The last wrist of a robot carries a force sensor, and the tool hangs on that. This part joins wrist and sensor; 4,000 a year. Zero is the end of the wrist's spigot, positive toward the tool; 0° is at the connector, and angles run counter-clockwise seen from the wrist.

- Spigot 74 mm, 11 mm engaged. Six radial M4 threads at -6, from 30°; a 3 mm pin at 0°, -8, 1 mm proud.
- Rubber ring 10 wide, 85 inside, over -11 to -1.
- Sensor 58 mm, face at 28. Four M4 on 46 mm from 67.5°; slot for a 4 mm pin at radius 24, 90°; lead at radius 13, 180°.
- Circuit board 70 mm, at 21. Three M3 on 62 mm from 60°.
- The tool's cup, 82 mm inside, surrounds the part from -0.7 on. Only a soft O-ring, 78 x 2 at 3, may touch both.
- The cup's connector, 8 mm thick, reaches in to radius 37 at 12.

Load: 12.5 kg. Oil mist.

Any hard contact between this part and the tool's cup would bypass the sensor. So the wall is 80.6 mm across, 0.7 mm clear of the cup all round, and an 11 mm hole leaves 1.5 mm round the connector. The O-ring sits in a shallow groove and is squeezed 0.4 mm.

The part is a cup, turned from 6061-T6 bar, keyed on the mill and drilled in a jig. The socket for the spigot is bored to 74 mm, with a keyway for the pin, so it goes on one way only. The six M4 screws are countersunk into a 6 mm thick rim, which lets the rubber ring lie flat over them.

The floor is 4 mm thick. A raised rim 1.5 mm high centres the sensor, and a pressed pin in its slot takes the torque. Behind the floor a recess 55 mm across and 3 mm deep holds the sensor screws' heads below the board, which rests on the ledge round it.

The part in CadQuery (millimetres):

```python
"""Sensor base. Here z points away from the tool, and the brief's zero is at z = -12."""

import cadquery as cq

RING_T = 2
SEAM_GAP = 1
SPIGOT_D = 74
SPIGOT_L = 12
RADIAL_SCREWS = 6
RADIAL_Z = 6
RADIAL_HEAD_R = 42.6
INDEX_D = 3
KEYWAY_DEPTH, KEYWAY_L, KEYWAY_CORNER = 1.5, 5, 0.75
FIT = 0.04  # play of spigots and bonded seats, taken off the spigot or added to the bore
DOWEL_TIGHT = 0.02
LEAD_IN = 0.5
M4_CLEARANCE = 4.5
SMALL_R = 45
SMALL_BAND = 10
SMALL_MATE = -SPIGOT_L  # where the output meets the next link
SENSOR_D = 58
SENSOR_TOP = -40
SENSOR_TOP_PCD = 46
SENSOR_LEAD = -13
SENSOR_PIN_D = 4
SENSOR_HIGH_PIN = (0, 24)
TOOL_BOARD_Z = -33
TOOL_BOARD_PCD = 62
TOOL_FLOOR_T = 4
CORD_Z, CORD_D, CORD_SQUEEZE, CORD_GROOVE = -15, 2, 0.4, 2.8  # O-ring between the tool flange and its base
SOCKET_Z = -24


def turned(corners):
    """A round piece, from (radius, z) corners."""
    return cq.Workplane("XZ").polyline(corners).close().revolve(360, (0, 0, 0), (0, 1, 0))


def countersink():
    """For ISO 10642 M4."""
    return turned([(0, -8), (2.25, -8), (2.25, -2.23), (4.98, 0.5), (0, 0.5)])


def sensor_base_profile():
    under, bore, ledge, floor = -SEAM_GAP - SMALL_BAND, SPIGOT_D / 2 - 1.5, TOOL_BOARD_PCD / 2 - 3.5, SENSOR_TOP + TOOL_FLOOR_T
    wall, root, low, high = SMALL_R - 4.7, SMALL_R - 4 - CORD_D + CORD_SQUEEZE, CORD_Z - CORD_GROOVE / 2, CORD_Z + CORD_GROOVE / 2
    recess, end = (SENSOR_D + FIT) / 2, SENSOR_TOP - 1.5
    return [
        (0, SENSOR_TOP), (recess, SENSOR_TOP),
        (recess, end + LEAD_IN), (recess + LEAD_IN, end),
        (wall - LEAD_IN, end), (wall, end + LEAD_IN),
        (wall, low), (root, low), (root, high), (wall, high), (wall, under),
        (SMALL_R - RING_T, under), (SMALL_R - RING_T, -SEAM_GAP),
        (SPIGOT_D / 2 + LEAD_IN, -SEAM_GAP), (SPIGOT_D / 2, -SEAM_GAP - LEAD_IN),
        (SPIGOT_D / 2, SMALL_MATE), (bore, SMALL_MATE),
        (bore, TOOL_BOARD_Z), (ledge, TOOL_BOARD_Z), (ledge, floor), (0, floor),
    ]


part = turned(sensor_base_profile())

radial_screw = (
    countersink()
    .rotate((0, 0, 0), (0, 1, 0), 90)
    .translate((RADIAL_HEAD_R, 0, SMALL_MATE + RADIAL_Z))
)
for k in range(RADIAL_SCREWS):
    part = part.cut(radial_screw.rotate((0, 0, 0), (0, 0, 1), 360 * (k + 0.5) / RADIAL_SCREWS))

# For an index pin
keyway = (
    cq.Workplane("XY")
    .box(2 * KEYWAY_DEPTH, INDEX_D + FIT, KEYWAY_L)
    .edges("|Z").fillet(KEYWAY_CORNER)
    .translate((SPIGOT_D / 2, 0, -SEAM_GAP - KEYWAY_L / 2))
)
part = part.cut(keyway)

floor_plane = cq.Workplane("XY", origin=(0, 0, SENSOR_TOP))
floor_depth = TOOL_BOARD_Z - SENSOR_TOP
part = (
    part
    .cut(floor_plane.polarArray(SENSOR_TOP_PCD / 2, 67.5, 360, 4).circle(M4_CLEARANCE / 2).extrude(floor_depth))
    .cut(floor_plane.pushPoints([SENSOR_HIGH_PIN]).circle((SENSOR_PIN_D - DOWEL_TIGHT) / 2).extrude(floor_depth))
    .cut(floor_plane.pushPoints([(SENSOR_LEAD, 0)]).circle(8 / 2).extrude(floor_depth))
)

board_screws = (
    cq.Workplane("XY", origin=(0, 0, SENSOR_TOP - 2))
    .polarArray(TOOL_BOARD_PCD / 2, 60, 360, 3)
    .circle(3 / 2)
    .extrude(floor_depth + 2)
)
part = part.cut(board_screws)

socket = cq.Workplane("YZ", origin=(SMALL_R, 0, SOCKET_Z)).circle(5.5).extrude(26 / 2, both=True)
result = part.cut(socket)
```
